Two of these go into each reagent pump, so plan for 40,000 a year. Each is the sealing seat of a check valve whose moving part is a precision glass ball, 4 mm in diameter.

The seat is pressed into a plastic valve body with a bore of 7.91 mm, between a shoulder and a retaining tube, 8 mm outside and 6.4 mm inside. In the inlet valve the shoulder, with a 3.4 mm hole, lies upstream and the ball moves within the tube. In the outlet valve the tube lies upstream and the ball moves beyond the shoulder, in a 6.4 mm hole. Flow reaches 5 mL/s.

In the worst case 4 bar presses the ball onto the seat. It must seal without any soft ring, in water, ethanol and 20% hydrochloric acid, and after steam at 121 °C.

A glass ball seals on a hard, true cone, and the cone must not creep in steam or corrode. Alumina does both. At 40,000 a year it is pressed to shape and fired, then ground on the outside and in the cone. Pressing forbids undercuts, so the piece is a plain ring with one cone.

The cone opens at 30° to the axis, from the 3 mm bore to a 3.9 mm mouth. A 4 mm ball touches it on a circle of 4 × cos 30° = 3.46 mm, midway along the cone, so small errors don't bring the contact to an edge. At 4 bar the ball presses with 0.4 × 9.4 = 3.8 N.

The 3 mm bore passes 5 mL/s at 0.7 m/s. The outside is 8 mm, 0.09 mm tight in the body, and a length of 5 mm keeps the seat square there. Both outer edges have 0.3 mm chamfers, which lead it in without shaving the plastic.

The model, in build123d:

```python
"""Valve seat."""

from math import radians, tan
from build123d import *

SEAT_D, SEAT_L, SEAT_BORE, SEAT_MOUTH, SEAT_ANGLE = 8, 5, 3, 3.9, 30
SEAT_CONE = (SEAT_MOUTH - SEAT_BORE) / 2 / tan(radians(SEAT_ANGLE))


def upright(reach=0):
    """Sketch plane (radius, height) about an upright axis."""
    return Plane.XZ.offset(reach)


def sketch(plane, *corners):
    """A face through corners (u, v), or (u, v, radius) where they are rounded."""
    with BuildSketch(plane) as face:
        Polygon(*[c[:2] for c in corners], align=None)
        for u, v, radius in (c for c in corners if len(c) == 3):
            fillet(face.vertices().sort_by_distance((u, v, 0))[0], radius)
    return face.sketch


def spin(*corners, on=upright(), mode=Mode.ADD):
    """Revolves a half section."""
    return revolve(sketch(on, *corners), Axis(on.origin, on.y_dir), mode=mode)


r = SEAT_D / 2
with BuildPart() as p:
    spin((SEAT_BORE / 2, -SEAT_L), (r - 0.3, -SEAT_L), (r, 0.3 - SEAT_L), (r, -0.3), (r - 0.3, 0), (SEAT_MOUTH / 2, 0), (SEAT_BORE / 2, -SEAT_CONE))

result = p.part
```
